This sheet clads the outer half of a shed's right-hand sliding leaf, from a seam at y = 325 mm to the leaf's edge at y = 650, measured from where the two leaves meet. The inner half ends at the seam in an upright lip, 0.5 mm thick and 3 mm high from the sheets' back plane, between y = 324.5 and 325.

Behind the sheets run three rails, 14 mm deep and ending at y = 648, centred 15, 855 and 1631.5 mm above the leaf's foot. All are screwed at y = 355 and 620; the top and bottom ones also at y = 575, and the top one passes a 4 mm peg at y = 587. The leaf slides behind the fixed front wall, which stands 7.5 mm ahead of the back plane. Expect rain and 250 N/m² of wind. 20,000 are made yearly.

The seam should hold without fasteners and keep rain out, so this sheet hooks over the lip. Its edge is rolled into a bead, 3 mm wide inside and open at the back, which slides down over the lip from above. The bead stands 4 mm from the back plane and passes the wall with 3.5 mm to spare. It also stiffens the middle of the leaf.

The outer edge is folded into a box about 22 mm wide and 40 mm deep, which carries wind up and down to the rails. Its return stops 14.5 mm behind the sheet, leaving the 14 mm rails room to enter.

Painted galvanised steel of 0.5 mm, roll-formed, gives bead and box in one pass through the line. The sheet is 1646.5 mm high and has nine 4.8 mm holes: eight for screws, one for the peg.

CAD program (FreeCAD, mm):

```python
"""Right outer door sheet.

x runs down from the sheet's mid-height, y from where the leaves meet, z forward from the sheets' back plane.
The heights of rails and handle are from the ground, 83 mm below the leaf's foot.
"""

import FreeCAD as App
import Part
from FreeCAD import Vector

TRIM_T = 0.5
CLEAR_D = 4.8  # holes for ST4.2 tapping screws and the 4 mm peg
WALL_TOP = 1735
TRACK_H = 40
LIP = 9
LEAF_W, SEAM = 650, 325
SEAM_W, SEAM_H = 3, 3.5  # the outer sheet's bead hooks over a lip of the inner one
STILE_W, STILE_D = 22, 40  # each upright edge of a leaf is folded to a box
DOOR_RAIL_H = 30
DOOR_RAIL_D = 14
SLIDER_H = 21
PEG_AT = 12
HANG = WALL_TOP - TRACK_H + LIP + SLIDER_H / 2
DOOR_RAIL_ZS = (98, HANG)  # bottom and top rails, above the ground
LEAF_H, LEAF_MID = HANG - DOOR_RAIL_ZS[0] + DOOR_RAIL_H, (HANG + DOOR_RAIL_ZS[0]) / 2
LEAF_SCREWS, HANGERS = (30, SEAM - 30, SEAM + 30, LEAF_W - 30), (75, LEAF_W - 75)
HANDLE_Z = 938

STILE = [(STILE_W, -DOOR_RAIL_D - 0.5), (STILE_W, -STILE_D), (TRIM_T, -STILE_D), (TRIM_T, 0)]  # its free edge backs the rails' ends

# the two faces of the sheet in (y, z)
line = [
    (SEAM - SEAM_W / 2, 2 * TRIM_T),
    (SEAM - SEAM_W / 2, SEAM_H),
    (SEAM + SEAM_W / 2, SEAM_H),
    (SEAM + SEAM_W / 2, 0),
    *[(LEAF_W - y, z) for y, z in STILE[::-1]],
]
far = [
    (SEAM - SEAM_W / 2 - TRIM_T, 2 * TRIM_T),
    (SEAM - SEAM_W / 2 - TRIM_T, SEAM_H + TRIM_T),
    (SEAM + SEAM_W / 2 + TRIM_T, SEAM_H + TRIM_T),
    (SEAM + SEAM_W / 2 + TRIM_T, TRIM_T),
    (LEAF_W, TRIM_T),
    (LEAF_W, -STILE_D - TRIM_T),
    (LEAF_W - STILE_W - TRIM_T, -STILE_D - TRIM_T),
    (LEAF_W - STILE_W - TRIM_T, -DOOR_RAIL_D - 0.5),
]

# the bend at the foot of the bead turns the other way
inside = [*line[1:3], far[3], *line[4:7]]
outside = [*far[1:3], line[3], *far[4:7]]


def bends(shape, corners):
    """Picks the edges along x that pass through the corners."""
    return [
        e
        for e in shape.Edges
        if any(all(abs(v.Y - y) < 0.01 and abs(v.Z - z) < 0.01 for v in e.Vertexes) for y, z in corners)
    ]


def door_holes(zs, ys):
    return [(LEAF_MID - z, y) for y in ys for z in zs]


screws, hanger = LEAF_SCREWS[2:], HANGERS[1]
holes = (
    door_holes(DOOR_RAIL_ZS, [*screws, hanger])
    + door_holes([HANDLE_Z], screws)
    + door_holes([HANG], [hanger + PEG_AT])
)

# inside radii are one thickness
outline = [Vector(-LEAF_H / 2, y, z) for y, z in [*line, *far[::-1]]]
sheet = Part.Face(Part.makePolygon([*outline, outline[0]])).extrude(Vector(LEAF_H, 0, 0))
sheet = sheet.makeFillet(TRIM_T, bends(sheet, inside))
sheet = sheet.makeFillet(2 * TRIM_T, bends(sheet, outside))

punches = [Part.makeCylinder(CLEAR_D / 2, 4, Vector(x, y, -2)) for x, y in holes]

result = sheet.cut(punches)
Part.show(result)
```
